The nose of a spraying drone needs a wall that ties its shells and radar to the front beam. Zero is the beam's front face, on the centreline at mid-height; the beam reaches 50 mm up and down.

- Beam: M6 threads at ±116 mm, heights −32 and +28. A 50 mm cable port is centred at +16.
- Two bars that carry the nose handle bolt through to the beam with M5 at ±82 mm, heights −1 and +25.
- Hood: flat underside at +137.5. The radar above it takes M5 from above at ±60 mm, 52 mm forward, with its cable between them. It weighs 0.48 kg, centred 119 mm forward.
- Lower shell: its inner face starts at −126 on the beam's plane and falls 40° forward. M4 from below at ±50 mm, 36 mm forward.
- Looms cross 12 to 46 mm above the beam, 112 mm wide.

Make 1,500 a year.

Everything here is a flat seat at a known angle, so one 1.5 mm sheet of 5052, laser-cut and bent twice, does the job without a casting tool.

The top flange turns 90° forward as a shelf under the hood, 150 mm wide. The lower one turns 50°, so that it lies on the sloping shell. Both have holes for clinch nuts, because nobody can hold a nut once the shells are closed. The handle's bars only clamp the sheet against the beam, so their load does not bend it.

A 130 × 56 mm window lets the looms over the beam. It leaves two posts about 32 mm wide at their narrowest straight part. The radar's moment of 0.48 × 9.81 × 0.119 = 0.56 N m gives about 23 MPa there at 1 g, with no help from the hood counted. That leaves room for several g of shaking.

CAD program (build123d, mm):

```python
"""Bulkhead. The nose points to -y; the beam's front face lies at y = -195, its mid-height at z = 10."""

import math
from build123d import *

SHELL_WALL = 2.5
RADAR_SEAT = 150
CHIN_BOTTOM = -207
RAMP_Y = -300
RAMP_SLOPE = 40
HANDLE_Z, HANDLE_SCREW_X = 22, 82
ROOT = (190, 195, 10)  # the beam's front face is at y = -ROOT[1], its mid-height at z = ROOT[2]
WEB_BOLTS = [(x, z) for x in (-116, 116) for z in (-22, 38)]  # the beam's M6 threads
SPAR_BOLTS = [(x, HANDLE_Z + z) for x in (-HANDLE_SCREW_X, HANDLE_SCREW_X) for z in (-13, 13)]
WEB_PORT_Z = 26
WEB_PORT_D = 50
RADAR_SCREWS = [(-60, -247), (60, -247)]
CHIN_SCREWS = [(-50, -90), (50, -90)]
NOSE_SHEET = 1.5
SHEET_RADIUS = 4
CUT = Mode.SUBTRACT


def sin(degrees):
    return math.sin(math.radians(degrees))


def cos(degrees):
    return math.cos(math.radians(degrees))


def tan(degrees):
    return math.tan(math.radians(degrees))


def rounded(corners, r, plane=Plane.XY):
    """A sketch of a polygon with rounded corners."""
    if sum(a[0] * b[1] - a[1] * b[0] for a, b in zip(corners, [*corners[1:], corners[0]])) < 0:
        corners = corners[::-1]
    with BuildSketch(plane) as outline:
        Polygon(*corners, align=None)
        if r:
            fillet(outline.vertices(), r)
    return outline.sketch


def mirrored(half):
    """The corners of an outline that is symmetric about its second axis."""
    return [*half, *((-u, v) for u, v in reversed(half) if u)]


def flange(edge, out, up, width, length, thick, angle=90):
    """Bends a flange from the middle of a sheet's edge (a point on the inside face): the sheet runs along out, and turns toward up."""
    out, up = Vector(out), Vector(up)
    plane = Plane(origin=edge, x_dir=out, z_dir=out.cross(up))
    inner, outer = SHEET_RADIUS, SHEET_RADIUS + thick
    arc = lambda r, a: Vector(r * sin(a), inner - r * cos(a))
    leg = Vector(cos(angle), sin(angle)) * length
    with BuildSketch(plane) as section:
        with BuildLine():
            for r in (inner, outer):
                ThreePointArc(arc(r, 0), arc(r, angle / 2), arc(r, angle))
            Line(arc(inner, 0), arc(outer, 0))
            Polyline(arc(inner, angle), arc(inner, angle) + leg, arc(outer, angle) + leg, arc(outer, angle))
        make_face()
    extrude(section.sketch, amount=width / 2, both=True)


CHIN_RAMP = Pos(0, RAMP_Y, CHIN_BOTTOM) * Rot(180 + RAMP_SLOPE, 0, 0)
CLINCH_HOLE = {3: 5.4, 4: 5.4, 5: 6.4, 6: 8.7}  # for self-clinching standoffs M3 and nuts M4 to M6


def drilled(plane, holes, depth):
    """A pattern of holes (x, y, diameter) from a plane."""
    with BuildSketch(plane) as pattern:
        for x, y, d in holes:
            with Locations((x, y)):
                Circle(d / 2)
    extrude(pattern.sketch, amount=depth, mode=CUT)


SHELF_TOP = RADAR_SEAT - SHELL_WALL
NOSE_BEND = SHEET_RADIUS + NOSE_SHEET
BULKHEAD_Y, WINDOW_SILL = -ROOT[1] - NOSE_SHEET, 68
BULKHEAD_FOOT = CHIN_BOTTOM - (ROOT[1] + RAMP_Y) * tan(RAMP_SLOPE) + SHELL_WALL / cos(RAMP_SLOPE) + NOSE_BEND * tan(45 - RAMP_SLOPE / 2)
BULKHEAD_FLANGES = [((0, BULKHEAD_Y, SHELF_TOP - NOSE_BEND), (0, 0, 1), (0, -1, 0), 150, 110, NOSE_SHEET, 90),
                    ((0, BULKHEAD_Y, BULKHEAD_FOOT), (0, 0, -1), (0, -1, 0), 126, 58, NOSE_SHEET, 90 - RAMP_SLOPE)]

outline = mirrored([(112, BULKHEAD_FOOT), (124, -32), (124, 48), (84, SHELF_TOP - NOSE_BEND)])
with BuildPart() as sheet:
    with BuildSketch(Plane.XZ.offset(ROOT[1])):
        add(rounded(outline, 3))
        with Locations((0, WINDOW_SILL + 28)):
            RectangleRounded(130, 56, 12, mode=CUT)
    extrude(amount=NOSE_SHEET)
    for bend in BULKHEAD_FLANGES:
        flange(*bend)
    drilled(Plane.XZ.offset(ROOT[1]), [*((x, z, 6.6) for x, z in WEB_BOLTS + SPAR_BOLTS), (0, WEB_PORT_Z, WEB_PORT_D)], NOSE_SHEET)
    drilled(Plane.XY.offset(SHELF_TOP), [*((x, y, CLINCH_HOLE[5]) for x, y in RADAR_SCREWS), (0, RADAR_SCREWS[0][1], 12)], -NOSE_SHEET)
    drilled(Plane(CHIN_RAMP), [(x, y, CLINCH_HOLE[4]) for x, y in CHIN_SCREWS], -8)

result = sheet.part
```
